Three phase wires leave a drone's lift motor through bare holes in its cast aluminium base. Vibration would saw through their insulation, so something must line the holes.

1. Datum: the middle hole, on the base's lower face. The other two stand 7 mm to either side.
2. The holes are 5.5 mm across and the base is 2.5 mm thick there.
3. The wires are 3.4 mm across and are threaded through after fitting.
4. It goes in from below by hand, and must stay put without adhesive.
5. Under the base there is a recess 25 mm long in line with the holes, and 4 mm to either side of their line.
6. The motor runs warm; damp air and traces of crop chemicals reach the place.

We need 12,000 a year.

Three loose grommets won't fit side by side: only 1.5 mm of metal stands between the holes. One piece with three bushes on a shared flange solves that, and it is a single part to fit.

EPDM bears warmth, damp and chemicals, and it gives enough for a barb to pass. It is compression-moulded.

Each bush is 5.7 mm across, a light squeeze in its 5.5 mm hole, and straight for the base's 2.5 mm. Just beyond, a barb of 6.4 mm snaps out behind the metal, then tapers to 4.9 mm to lead it in. The bore is moulded at 3.8 mm. Rubber keeps its volume, so the squeeze in the hole closes it to √(3.8² − 5.7² + 5.5²) = 3.5 mm, which lets the 3.4 mm wire through and still steadies it. A bore moulded at 3.5 mm would close to 3.2 mm, and the wire wouldn't slide through.

The flange is 22 × 7 mm and 1.5 mm thick. It stops the bushes at the right depth and stays within the recess.

CAD program (build123d, mm):

```python
"""Wire guard. Three barbed bushes on one flange line the holes for the phase wires"""

import math
from build123d import *

PHASE_WAYS, PHASE_HOLE, PHASE_WIRE = [(37, y) for y in (-7, 0, 7)], 5.5, 3.4


def tan(degrees):
    return math.tan(math.radians(degrees))


def oblong(width, height, radius, x=0, y=0):
    return [(x + a * width / 2, y + b * height / 2, radius) for a, b in ((-1, -1), (1, -1), (1, 1), (-1, 1))]


def outline(corners, inset=0):
    """A face through anticlockwise corners (x, y) or (x, y, radius), drawn in by inset."""
    points, spans = [Vector(c[0], c[1]) for c in corners], []
    for k, corner in enumerate(corners):
        before, after = (points[k] - points[k - 1]).normalized(), (points[(k + 1) % len(points)] - points[k]).normalized()
        turn = math.atan2(before.cross(after).Z, before.dot(after))
        inward = Vector(-before.Y - after.Y, before.X + after.X).normalized()
        point = points[k] + inward * (inset / math.cos(turn / 2))
        if len(corner) < 3:
            spans.append([point])
            continue
        radius = max(corner[2] - math.copysign(1, turn) * inset, 0.2)
        reach, rise = radius * math.tan(abs(turn) / 2), math.copysign(radius, turn) * (1 / math.cos(turn / 2) - 1)
        spans.append([point - before * reach, point + inward * rise, point + after * reach])
    edges = []
    for span, following in zip(spans, spans[1:] + spans[:1]):
        edges += [Edge.make_three_point_arc(*span)] if len(span) > 1 else []
        edges.append(Edge.make_line(span[-1], following[0]))
    return Face(Wire(edges))


def stacked(*levels, on=Plane.XY):
    """A solid with straight flanks through levels (height, corners, inset)."""
    return on * Solid.make_loft([Pos(0, 0, z) * outline(corners, inset).outer_wire() for z, corners, inset in levels], ruled=True)


def drafted(corners, start, end, draft, inset=0, edge=0, on=Plane.XY):
    """An outline raised from start to end, narrowing by draft; edge rounds its far end."""
    solid = stacked((start, corners, inset), (end, corners, inset + abs(end - start) * tan(draft)))
    if edge:
        solid = solid.fillet(edge, solid.edges().group_by(Axis.Z)[-1 if end > start else 0])
    return on * solid


def turned(profile, on=Plane.XY):
    """A solid of revolution through (radius, height) or (radius, height, fillet)."""
    return on * Solid.revolve(Plane.XZ * outline(profile), 360, Axis.Z)


bush = PHASE_HOLE / 2 + 0.1
with BuildPart() as guard:
    add(drafted(oblong(7, 22, 3.4), 0, -1.5, 3))
    with Locations(*[(0, y) for _, y in PHASE_WAYS]):
        add(turned([(0, 0), (bush, 0), (bush, 2.5), (bush + 0.35, 2.7), (bush - 0.4, 4.2), (0, 4.2)]))
        Hole(PHASE_WIRE / 2 + 0.2)  # the squeeze in the base closes it to 0.05 round the wire

result = guard.part
```
